This leaf closes the right half of a delivery robot's compartment and wraps round the body's front corner. From the robot's centre and the floor, the body is 420 mm wide and 440 long with R70 corners; the opening runs from 268 to 554 up, and the fixed skin ends 150 ahead. The hinge axis is upright, 196 right and 163 ahead, and the leaf swings out 100 degrees. It is screwed with 3.5 x 13 tapping screws to 3 mm steel parts whose front faces lie 204 ahead: at 125 and 157 right, 326 and 495 up, and at 47 and 59 right, 276 up. The left leaf starts 1.5 left of centre, and its lip reaches 4 right of centre, up to 216 ahead. The drive can press the seam edge with 17 N. Guests see it, and 3,000 are needed yearly.

A visible curved panel with six screw points, 3,000 times a year, is a job for a mould: ABS, painted, drawn off forward. The wall is 3 mm, so its inner face at 217 mm clears the other leaf's lip by 1 mm.

A plain wall would be limp under 17 N at the seam. Nine level ribs, 8 mm deep and 28 mm apart, make each strip about seven times as stiff (460 against 63 mm⁴). They are 1.8 mm thick, 0.6 of the wall, so that they don't sink the painted face. An upright rib joins them 14 mm from the centre, clear of the lip.

Six bosses reach back to the steel faces at 204 mm and have drafted pilot holes for the screws. The upper and lower edges have draft. The rear edge stands 3 mm from the skin and is bevelled 2 x 3 mm, so that it can swing in past it.

The model, in FreeCAD:

```python
"""Right door leaf."""

import math
import FreeCAD as App
import Part
from FreeCAD import Vector

WALL = 3
BODY = (420, 440, 70)
SKIN_Z = 268
SKIN_TOP = 554
SEAM_Y = 150
DOOR_GAP = 3
LIDAR_DECK_Z = 214
LIDAR_DECK_T = 4
LIDAR_DECK_TOP = LIDAR_DECK_Z + LIDAR_DECK_T
POST = (50, 30, 48)
SHEET_T = 2
FLOOR_DECK_Z = LIDAR_DECK_TOP + POST[2]
FLOOR_DECK_TOP = FLOOR_DECK_Z + SHEET_T
LEAF_BEVEL = (2, 3)
ARM_Y = 204
ARM_HOLE_XS = (125, 157)
DOOR_BOSS_ZS = (326, 495)
LOCK_Z = FLOOR_DECK_TOP + 8
KEEPER_SCREWS = [(47, LOCK_Z), (59, LOCK_Z)]
PILOT = 2.8


def rounded(outline, inset=0):
    """A block with rounded corners, as high as the skin."""
    width, depth, radius = outline[0] - 2 * inset, outline[1] - 2 * inset, outline[2] - inset
    block = Part.makeBox(width, depth, SKIN_TOP - SKIN_Z, Vector(-width / 2, -depth / 2, SKIN_Z))
    return block.makeFillet(radius, [e for e in block.Edges if e.BoundBox.ZLength > 1])


def prism(points, direction):
    return Part.Face(Part.makePolygon(points + points[:1])).extrude(direction)


def pegs(places, d, y0, y1, draft=1.0):
    """Drafted pegs that are d across at y0 and grow toward y1: bosses, and the pins that core them."""
    length = abs(y1 - y0)
    grown = d + 2 * length * math.tan(math.radians(draft))
    return Part.makeCompound([
        Part.makeCone(d / 2, grown / 2, length, Vector(x, y0, z), Vector(0, y1 - y0, 0))
        for x, z in places
    ])


LEAF_FROM_Y, LEAF_INSIDE, LEAF_Z, LEAF_TOP = SEAM_Y + DOOR_GAP, BODY[1] / 2 - WALL, SKIN_Z + 0.8, SKIN_TOP - 0.5

rib_depth, lean, bosses = 8, 0.6, [(x, z) for x in ARM_HOLE_XS for z in DOOR_BOSS_ZS] + KEEPER_SCREWS
ribs, rib_pitch = 9, (DOOR_BOSS_ZS[1] - DOOR_BOSS_ZS[0]) / 6


def rib_outline(y, inset=0):
    """The outline of the ribs and of the spine that joins them, at depth y."""
    middle = sum(DOOR_BOSS_ZS) / 2
    half_rib = 1.8 / 2 - inset
    half_spine = ((ribs - 1) * rib_pitch + 2.2) / 2 - inset
    left, right, tip = 14 - half_rib, 14 + half_rib, 14 + 170 - inset
    points = [(left, middle - half_spine), (right, middle - half_spine)]
    for i in range(ribs):
        z = middle + (i - (ribs - 1) / 2) * rib_pitch
        points += [(right, z - half_rib), (tip, z - half_rib), (tip, z + half_rib), (right, z + half_rib)]
    points += [(right, middle + half_spine), (left, middle + half_spine)]
    return Part.makePolygon([Vector(x, y, z) for x, z in points + points[:1]])


inside = Part.makeLoft([
    rib_outline(LEAF_INSIDE + 1),
    rib_outline(LEAF_INSIDE - rib_depth, (rib_depth + 1) * math.tan(math.radians(1))),
], True, True)
inside = inside.fuse(pegs(bosses, 7, ARM_Y, LEAF_INSIDE + 1))
inside = inside.common(rounded(BODY, WALL / 2))

pilots = pegs(bosses, PILOT - 0.1, LEAF_INSIDE + 1, ARM_Y, 0.5)
pilots = pilots.common(rounded(BODY, WALL - 0.3))

door = rounded(BODY).cut(rounded(BODY, WALL))
door = door.common(Part.makeBox(BODY[0], BODY[1], SKIN_TOP - SKIN_Z, Vector(DOOR_GAP / 2, LEAF_FROM_Y, SKIN_Z)))
# draft on the upper and lower edge
door = door.common(prism([
    Vector(0, LEAF_FROM_Y - 1, LEAF_Z),
    Vector(0, BODY[1] / 2 + 1, LEAF_Z + lean),
    Vector(0, BODY[1] / 2 + 1, LEAF_TOP - lean),
    Vector(0, LEAF_FROM_Y - 1, LEAF_TOP),
], Vector(BODY[0], 0, 0)))
# the rear edge is bevelled to swing in past the skin
bevel_x = BODY[0] / 2 - LEAF_BEVEL[0]
door = door.cut(prism([
    Vector(bevel_x, LEAF_FROM_Y, SKIN_Z),
    Vector(bevel_x + 2 * LEAF_BEVEL[0], LEAF_FROM_Y, SKIN_Z),
    Vector(bevel_x + 2 * LEAF_BEVEL[0], LEAF_FROM_Y + 2 * LEAF_BEVEL[1], SKIN_Z),
], Vector(0, 0, SKIN_TOP - SKIN_Z)))
door = door.fuse(inside).removeSplitter()
door = door.cut(pilots).removeSplitter()

result = door
Part.show(result)
```
